Design the seal between a vacuum housing and its removable lid.

The opening is 22 x 82 mm with 3 mm corners. Take its edge as the datum. Both plates have the same recess round it, 1.3 mm deep and reaching 3.7 mm outward. In each recess a raised land, 0.5 mm wide, runs from 1.2 to 1.7 mm outside the edge. When the plates meet, the two lands are 1.6 mm apart. Twelve bolts supply about 108 kN in total.

The joint holds 10⁻¹¹ mbar against the atmosphere and is baked at 200 °C. The seal may be renewed whenever the lid comes off. It must find its own place in the recess and reach no more than 0.5 mm into the opening. We use 400 a year, plus spares.

Rubber lets gas through at this vacuum, so the seal is soft metal: annealed OFHC copper, laser cut from 2 mm sheet. A flat frame needs no tool of its own.

The thickness sets the bite. With the lands 1.6 mm apart, each sinks 0.2 mm into the copper and leaves a groove 0.5 mm wide. The land is about 212 mm long, so the bolts can give 510 N per millimetre. Soft copper yields well below that, the plates close metal to metal, and the bite no longer depends on the torque.

The frame's inner edge follows the opening. It is cut 3.4 mm wide, which leaves 0.3 mm of play to the recess, enough to drop in and still lie within 0.3 mm of its place. Under the lands it spreads to about 3.5 mm, so it does not jam. The grooves are permanent, so each gasket is used once.

The model, in build123d:

```python
"""Bonnet gasket."""

from build123d import *

BODY_W, BODY_T, BODY_R, WALL = 88, 28, 6, 3
ROOM_W, ROOM_T, ROOM_R = BODY_W - 2 * WALL, BODY_T - 2 * WALL, BODY_R - WALL
GASKET_T = 2
GASKET_W = 3.4
GASKET_SPREAD = 0.1
LAND_IN = 1.2
LAND_OUT = 1.7
BITE = 0.2


def room_outline(grown=0):
    """The outline of the opening, grown outward by this much."""
    with BuildSketch() as sketch:
        RectangleRounded(ROOM_T + 2 * grown, ROOM_W + 2 * grown, ROOM_R + grown)
    return sketch.sketch


def land_outline(z):
    with BuildSketch(Plane.XY.offset(z)) as sketch:
        add(room_outline(LAND_OUT))
        add(room_outline(LAND_IN), mode=Mode.SUBTRACT)
    return sketch.sketch


bitten = True

with BuildPart() as gasket:
    extrude(room_outline(GASKET_W + GASKET_SPREAD * bitten), GASKET_T)
    extrude(room_outline(), GASKET_T, mode=Mode.SUBTRACT)
    if bitten:
        for z in (0, GASKET_T - BITE):
            extrude(land_outline(z), BITE, mode=Mode.SUBTRACT)

result = gasket.part
```
